On a robot carriage a welded frame carries up to 50 kg of welding equipment. The frame is a level rectangle on two legs, and this bar links the two: the legs stand under it and the rectangle's side members are welded to its ends.

From the bar's middle, the legs are 40 mm square tubes centred 125 to each side. The side members, also 40 square, have their inner faces at 250 and their centres at 270. All tops are level. The rectangle's front member lies 198 ahead of the bar, so in the worst case 500 N stands on a front corner. All joints are welded shut, and the frame is painted. One per track, 120 tracks a year.

The corner load twists this bar even more than it bends it. 500 N at 198 gives 99 N m of torsion, and at 125 beyond the leg's face 62 N m of bending. A closed section suits that. In 40 x 40 x 3 square tube the shear is 99,000 / (2 x 37² x 3) = 12 MPa, and the bending stress is about 13 MPa. An open channel with the same wall would see about 290 MPa of shear, beyond what S235 bears.

The tube matches its neighbours' 40 mm, so the tops come out level. It is sawn square to 500 and fits between the side members.

Welding closes both ends. A 4 mm hole in the underside, midway between the legs, lets hot air out during welding, and no dust falls into it.

The model, in CadQuery:

```python
"""Frame middle bar."""

import cadquery as cq

TUBE, TUBE_WALL, TUBE_R = 40, 3, 5
FRAME_W = 580
VENT_D = 4


def hollow_section(length, width, height, wall, radius):
    outer = cq.Workplane("XY").box(length, width, height).edges("|X").fillet(radius)
    inner = (
        cq.Workplane("XY")
        .box(length, width - 2 * wall, height - 2 * wall)
        .edges("|X")
        .fillet(radius - wall)
    )
    return outer.cut(inner)


MIDDLE_BAR = FRAME_W - 2 * TUBE
VENT = cq.Workplane("XY", origin=(0, 0, -TUBE / 2)).circle(VENT_D / 2).extrude(TUBE_WALL)

tube = hollow_section(MIDDLE_BAR, TUBE, TUBE, TUBE_WALL, TUBE_R).cut(VENT)

result = tube
```
